Where the two halves of a cargo basket meet, a plate is bolted across the gap on each side. The plate needs something to bolt to: a member welded between floor frame and top rail, 48,000 a year.

The two tubes are 20 mm square and 128 mm apart. Counting inward from their outer faces, the plate takes the first 2.5 mm. Then come this member, a 1.6 mm washer and a 9.2 mm locknut, all within the tubes' width. The M8 carriage bolts sit 42 mm above and below mid-height. Their square necks, up to 8.58 mm, reach 2.5 mm past the plate.

The halves vary by 2.5 mm each way along the basket and 0.8 mm up or down. The top rail pulls with 0.83 kN along the basket. Everything is powder coated, about 0.07 mm thick.

The bolts' necks reach into this piece, so its holes must let them shift. I make them slots, 16 mm along the basket and 11 mm high. After coating they leave the largest neck about 3.6 mm each way along and 1.1 mm up and down, measured between flat sides. The scatter needs less than that, but the slots' 2 mm corners get in the way. In slots of 14 x 10.5 mm, at 2.5 mm along and 0.8 mm up, the corner of a sharp-edged neck runs 0.6 mm into the rounding. Mine clear that neck by 0.15 mm. Their corners stay at 2 mm, half the bar's thickness, because a sharper punch would soon chip. The 16 mm washer still bears above and below the slot.

The stack leaves 6.7 mm for thickness, and I use 4 mm. The bar is 45 mm wide. The rail's pull acts along its middle, 32 mm above the upper bolt, so 830 x 32 = 27 N m on 1.3 cm³ gives 21 MPa, little for mild steel S235.

Length is the 128 mm between the tubes, with 2 mm corners. It is pierced and blanked from strip in one die, which keeps both slots true to the outline, then tumbled and welded in.

The part in CadQuery (millimetres):

```python
"""Upright."""

import cadquery as cq

GAP = 128  # clear height between floor frame and top rail
BAR_W = 45
BAR_T = 4
PLATE_BOLT_PITCH = 84
SLOT = (16, 11, 2)  # width, height and corner: lets the bolts' necks shift as the basket's two halves vary
BLANK_CORNER = 2
SIDES = (-1, 1)
UPRIGHT_HOLES = [(0, s * PLATE_BOLT_PITCH / 2) for s in SIDES]
w = BAR_W
h = GAP
t = BAR_T
corner = BLANK_CORNER
holes = UPRIGHT_HOLES
hole_w, hole_h, hole_corner = SLOT

slots = (
    cq.Workplane("XY")
    .pushPoints(holes)
    .rect(hole_w, hole_h)
    .extrude(t)
    .edges("|Z")
    .fillet(hole_corner)
)

plate = (
    cq.Workplane("XY")
    .rect(w, h)
    .extrude(t)
    .edges("|Z")
    .fillet(corner)
    .cut(slots)
)

result = plate
```
